The gear described here turns the wheel axle of a robot vacuum. It takes the highest torque in the gearbox: 0.11 N m in normal running at 116 rpm, and 0.56 N m when the wheel jams, in both directions.

It sits on a 5 mm steel hexagon whose corners are blunted to 5.6 mm across. A steel shim of 8 mm outside diameter lies below it, and a collar of 6.2 mm above, 5.5 mm apart. The gear is slipped on by hand from below, before the shim.

Its mate is an acetal pinion 15.75 mm away: 12 teeth, module 0.7, shift +0.4, spanning 0.2 to 6.0 mm above the shim. The reduction is 2.75 to 1. Another wheel sweeps across just 6.0 mm above the shim.

Greased; 200,000 a year.

The tooth load in a stall is 0.56 / 0.01155 = 48 N, the worst in the train. I therefore mould the gear in nylon with 30 % glass, which is stiffer and stronger than the acetal it meets. It has 33 teeth of module 0.7, 5.3 mm wide, with rounded roots and a shift of −0.4 to suit the pinion.

The hexagonal bore is 0.03 mm larger than the axle across the flats. A slip fit leaves no standing stress in the nylon, and collar and shim already hold the gear endwise. The hexagon's six edges share the torque. The bore's corners have a 0.5 mm radius, because a sharp one would start a crack.

The body is cored to a 2 mm web with six ribs of 1.2 mm between hub and rim. This keeps it stiff without thick sections that would shrink and pull the teeth out of round. It falls from the mould finished.

The model, in build123d:

```python
"""Output gear, upright about the axle's axis; the top of the shim lies at Z = -12.3."""

import math
from typing import NamedTuple
from build123d import *

def polar(radius, angle, origin=(0, 0)):
    return origin[0] + radius * math.cos(math.radians(angle)), origin[1] + radius * math.sin(math.radians(angle))


def lean(height, angle):
    """How far a drafted side leans over a height."""
    return abs(height) * math.tan(math.radians(angle))


class Teeth(NamedTuple):
    """A ring of involute teeth between two levels, low and high, along Z."""
    module: float
    count: int
    shift: float
    low: float
    high: float
    helix: float = 0

    @property
    def pitch_r(self):
        return self.module * self.count / 2 / math.cos(math.radians(self.helix))

    @property
    def tip_r(self):
        return self.pitch_r + self.module * (1 + self.shift)

    @property
    def root_r(self):
        return self.pitch_r - self.module * (1.25 - self.shift)

    def twist(self, height):
        return math.degrees(height * math.tan(math.radians(self.helix)) / self.pitch_r)


DRAFT = 1
RIB, TIE = 1, 1.2
INSIDE_R = 0.5
LEAD_IN = 0.3
PRESSURE_ANGLE = 20
THINNING = 0.05  # taken off each tooth for backlash
ROOT_FILLET = 0.38  # in modules, as on the ISO 53 rack
OUTPUT_WHEEL = Teeth(0.7, 33, -0.4, -12.1, -6.8)
GEAR_RIM = 1.3
AXLE_AT = (0, 0)
GEAR_SEAT_AF = 5  # the hexagon by which the output gear drives the axle
GEAR_SEAT_PLAY, GEAR_SEAT_CORNER, OUTPUT_HUB_R = 0.03, 0.5, 4.9  # the gear slips on, and is shut in between collar and shim
BOTTOM = (Align.CENTER, Align.CENTER, Align.MIN)


def level(z):
    return Plane.XY.offset(z)


def drafted(sketch, start, end, angle=DRAFT, mode=Mode.ADD):
    """Extrudes a sketch from one level to another; its sides lean in on the way."""
    way = (0, 0, end - start)
    body = Solid.extrude(Pos(0, 0, start) * sketch.face(), way)
    sides = body.faces() - body.faces().filter_by(Plane.XY)
    add(body.draft(sides, Plane((0, 0, start), z_dir=way), angle), mode=mode)


def post(at, radius, start, end, angle=0, mode=Mode.ADD):
    """A round boss or hole from one level to another; it narrows on the way by the angle."""
    height = abs(end - start)
    with Locations(Plane((*at, start), x_dir=(1, 0, 0), z_dir=(0, 0, end - start))):
        if angle:
            Cone(radius, radius - lean(height, angle), height, align=BOTTOM, mode=mode)
        else:
            Cylinder(radius, height, align=BOTTOM, mode=mode)


def mouth_chamfer(at, diameter, mouth, floor, lead_in=LEAD_IN):
    post(at, diameter / 2 + lead_in, mouth, mouth + math.copysign(2 * lead_in, floor - mouth), 45, Mode.SUBTRACT)


def turned(profile, at=AXLE_AT, mode=Mode.ADD, rounded=()):
    """Revolves an outline of (radius, level) about an upright axis; rounded names the corners that get a fillet."""
    with BuildSketch(Plane.XZ, mode=Mode.PRIVATE) as section:
        with BuildLine():
            Polyline(*profile, close=True)
        make_face()
        if rounded:
            fillet([section.vertices().sort_by_distance(corner)[0] for corner in rounded], INSIDE_R)
    add(Pos(*at) * revolve(section.sketch, Axis.Z, mode=Mode.PRIVATE), mode=mode)


def bar(start, angle, length, width, round_start=False):
    """A strip in plan, from a point along an angle."""
    with BuildSketch() as strip:
        with Locations(Location((*start, 0), angle)):
            Rectangle(length, width, align=(Align.MIN, Align.CENTER))
            if round_start:
                Circle(width / 2)
    return strip.sketch


def tooth_outline(teeth):
    """Involute teeth with rounded roots in plan, with one tooth on +X."""
    pressure = math.atan(math.tan(math.radians(PRESSURE_ANGLE)) / math.cos(math.radians(teeth.helix)))
    base_r = teeth.pitch_r * math.cos(pressure)
    half = (math.pi / 2 + 2 * teeth.shift * math.tan(math.radians(PRESSURE_ANGLE))) / teeth.count - THINNING / 2 / teeth.pitch_r

    def half_angle(radius):
        roll = math.acos(min(base_r / radius, 1))
        return math.degrees(half + math.tan(pressure) - pressure - math.tan(roll) + roll)

    start_r, step = max(base_r, teeth.root_r), 360 / teeth.count
    radii = [start_r + (teeth.tip_r - start_r) * (k / 4) ** 1.5 for k in range(5)]
    if start_r - teeth.root_r > 0.01:
        radii.insert(0, teeth.root_r)
    flank = [(radius, half_angle(radius)) for radius in radii]
    with BuildSketch() as outline:
        with BuildLine():
            for middle in (k * step for k in range(teeth.count)):
                rising = Spline([polar(radius, middle - angle) for radius, angle in flank])
                falling = Spline([polar(radius, middle + angle) for radius, angle in reversed(flank)])
                ThreePointArc(rising @ 1, polar(teeth.tip_r, middle), falling @ 0)
                ThreePointArc(falling @ 1, polar(flank[0][0], middle + step / 2), polar(flank[0][0], middle + step - flank[0][1]))
        make_face()
        fillet([v for v in outline.vertices() if math.hypot(v.X, v.Y) < teeth.root_r + 0.02], ROOT_FILLET * teeth.module)
    return outline.sketch


def toothed(teeth):
    """Adds a ring of teeth; a helical one has its tooth on +X at its lower face."""
    outline, width = Pos(0, 0, teeth.low) * tooth_outline(teeth), teeth.high - teeth.low
    if teeth.helix:
        add(Solid.extrude_linear_with_rotation(outline.face(), (0, 0, teeth.low), (0, 0, width), teeth.twist(width)))
    else:
        extrude(outline, amount=width, dir=(0, 0, 1))


def dish(inner_r, outer_r, face, floor):
    """Cores a wheel out from one face, between hub and rim."""
    side = lean(face - floor, 3)
    corners = [(outer_r - side, floor), (inner_r + side, floor)]
    turned([(inner_r, face), (outer_r, face), *corners], mode=Mode.SUBTRACT, rounded=corners)


hub_r, rim_r = OUTPUT_HUB_R, OUTPUT_WHEEL.root_r - GEAR_RIM
web_top = OUTPUT_WHEEL.low + 2
with BuildPart() as gear:
    toothed(OUTPUT_WHEEL)
    dish(hub_r, rim_r, OUTPUT_WHEEL.high, web_top)
    for k in range(6):
        drafted(bar(AXLE_AT, 60 * k, rim_r + RIB / 2, TIE), web_top, OUTPUT_WHEEL.high - 0.5)
    with BuildSketch(level(OUTPUT_WHEEL.high)) as bore:
        RegularPolygon((GEAR_SEAT_AF + GEAR_SEAT_PLAY) / 2, 6, major_radius=False)
        fillet(bore.vertices(), GEAR_SEAT_CORNER)
    extrude(amount=OUTPUT_WHEEL.low - OUTPUT_WHEEL.high, mode=Mode.SUBTRACT)
    mouth_chamfer(AXLE_AT, GEAR_SEAT_AF, OUTPUT_WHEEL.high, OUTPUT_WHEEL.low)

result = gear.part
```
